Stations in mm run forward from the end cap's inner face, where the piston rests when the gripper is closed.
- Drives a gripper's cam rod both ways with air at 0.6 MPa; travel 10.8.
- Cylinder: 63 bore, front wall at 26. A boss 25 across stands on that wall, its end at 17.5, and stops the piston.
- End cap: central relief 25 across, 3.8 deep.
- Air enters through 2 mm holes centred at 1.5 and 24.5; the seal must not cross them.
- Rod: 16 across, end at 2.2, held by an M8 x 20 countersunk bolt; 16 x 1.5 O-ring round it.
- Bought rings: guide strip 2.5 x 1.55, magnet 62 x 52 x 2.5, seal 63 x 53 x 3.
- Side load on the guide strip: up to 1.4 kN, rarely, near full travel.
- Yearly need: 1,200.

Light, round and grooved, this is a lathe part: 6061-T6 bar in two chuckings, then anodised.

A recess 27 across swallows the boss, and its floor, at 6.7, lands on the boss after 10.8 mm. The front face then stands 0.9 mm off the wall. At the other end a stop face 34 across meets the cap, and the rim is set back 1.3 mm so that air gets behind it.

The rim is 62.4 across, 0.3 clear of the bore all round, so only strip and seal touch. The strip sits at the rear, level with the rod's seat, which keeps its side load from tilting the joint. 1.4 kN on 62.9 × 2.5 mm is 9 MPa; strip and short seat need a test at that load. The seal sits in front, and its crown runs from 11.6 to 22.4, between the air holes.

A hub 23 across and 3.2 long takes the bolt's head and enters the cap's relief with 0.6 mm to spare.

The part in build123d (millimetres):

```python
"""Piston: z runs forward from its rear stop face, which rests on the end cap's inner face when the gripper is closed.

Sizes that end in _Z run from the gripper's rear face instead, 10.5 behind that cap face.
"""

import math
from build123d import *

FINGER_STROKE = 8
WEDGE_ANGLE = 37  # from the axis
SLOPE = math.tan(math.radians(WEDGE_ANGLE))
SLANT = math.cos(math.radians(WEDGE_ANGLE))
WEDGE_PLAY = 0.1  # square to the slope; the air always holds one flank in contact
TRAVEL = (FINGER_STROKE + WEDGE_PLAY / SLANT) / SLOPE  # the piston also takes up that play
BREAK = 0.3  # broken edges
LEAD = 0.5  # lead-in chamfers
BORE = 63  # H7, polished to Ra 0.2 after anodising
RING_Z = 2.5  # edge of the body behind the end cap's retaining ring, narrower than DIN 472's 4.5: the ring carries 2 kN, which shears the edge with 4 MPa
ROD_D = 16
BOSS_D = 25
BOSS_Z = 28
RING_T = 2.5
CAP_Z = RING_Z + RING_T
CAP_T = 5.5
PISTON_Z = CAP_Z + CAP_T
PISTON_PLAY = 0.6  # only its wear ring and its seal touch the bore
PISTON_D = BORE - PISTON_PLAY
STOP_D = 34  # the face that meets the cap and leaves the air a way in
PISTON_HUB_D = 23
PISTON_HUB_H = 3.2
BOSS_ROOM_D = BOSS_D + 2
BOSS_ROOM_AT = BOSS_Z - PISTON_Z - TRAVEL  # its floor meets the boss
RIM_FROM = 1.3
LAND = 1.2  # at each end of the rim
FIN = 1.1  # between two grooves
BAND_GROOVE_W = 2.65  # for the wear ring and the magnet
SEAL_GROOVE_W = 3.15
WEAR_AT = RIM_FROM + LAND
MAGNET_AT = WEAR_AT + BAND_GROOVE_W + FIN
SEAL_AT = MAGNET_AT + BAND_GROOVE_W + FIN
PISTON_H = SEAL_AT + SEAL_GROOVE_W + LAND
WEAR_T = 1.55  # guide strip 2.5 x 1.55
WEAR_PLAY = 0.1
WEAR_OD = BORE - WEAR_PLAY
WEAR_ID = WEAR_OD - 2 * WEAR_T
MAGNET_ID = 52
SEAL_GROOVE_D = 53
SEAT_DEPTH = 4.5
SEAT_AT = BOSS_ROOM_AT - SEAT_DEPTH
GASKET_GROOVE_D = 18.4
GASKET_GROOVE_W = 2
GASKET_LAND = 1
GASKET_AT = BOSS_ROOM_AT - GASKET_LAND - GASKET_GROOVE_W
BOLT_THREAD = 8  # ISO 10642 M8 x 20, A2-70, tightened to 15 N m, with thread locker
BOLT_HEAD_D = 2.24 * BOLT_THREAD
BOLT_HOLE_D = 9

# Grooves for wear ring, magnet and seal outside; inside, room for the body's boss and the seat of the rod with its gasket
r, stop, hub, room, seat = PISTON_D / 2, STOP_D / 2, PISTON_HUB_D / 2, BOSS_ROOM_D / 2, ROD_D / 2
sink = (BOLT_HEAD_D - BOLT_HOLE_D) / 2
with BuildPart() as piston:
    with BuildSketch(Plane.XZ):
        Polygon(
            (BOLT_HEAD_D / 2, -PISTON_HUB_H), (hub - BREAK, -PISTON_HUB_H), (hub, BREAK - PISTON_HUB_H), (hub, 0),  # hub for the bolt's head
            (stop, 0), (stop + RIM_FROM, RIM_FROM), (r - LEAD, RIM_FROM), (r, RIM_FROM + LEAD),  # rear face
            (r, PISTON_H - LEAD), (r - LEAD, PISTON_H), (room + LEAD, PISTON_H), (room, PISTON_H - LEAD), (room, BOSS_ROOM_AT),  # front face
            (seat + BREAK, BOSS_ROOM_AT), (seat, BOSS_ROOM_AT - BREAK), (seat, SEAT_AT), (BOLT_HOLE_D / 2, SEAT_AT),  # seat of the rod
            (BOLT_HOLE_D / 2, sink - PISTON_HUB_H), align=None)
        with Locations((WEAR_ID / 2, WEAR_AT), (MAGNET_ID / 2, MAGNET_AT)):
            Rectangle(r, BAND_GROOVE_W, align=Align.MIN, mode=Mode.SUBTRACT)
        with Locations((SEAL_GROOVE_D / 2, SEAL_AT)):
            Rectangle(r, SEAL_GROOVE_W, align=Align.MIN, mode=Mode.SUBTRACT)
        with Locations((0, GASKET_AT)):
            Rectangle(GASKET_GROOVE_D / 2, GASKET_GROOVE_W, align=Align.MIN, mode=Mode.SUBTRACT)
    revolve(axis=Axis.Z)

result = piston.part
```
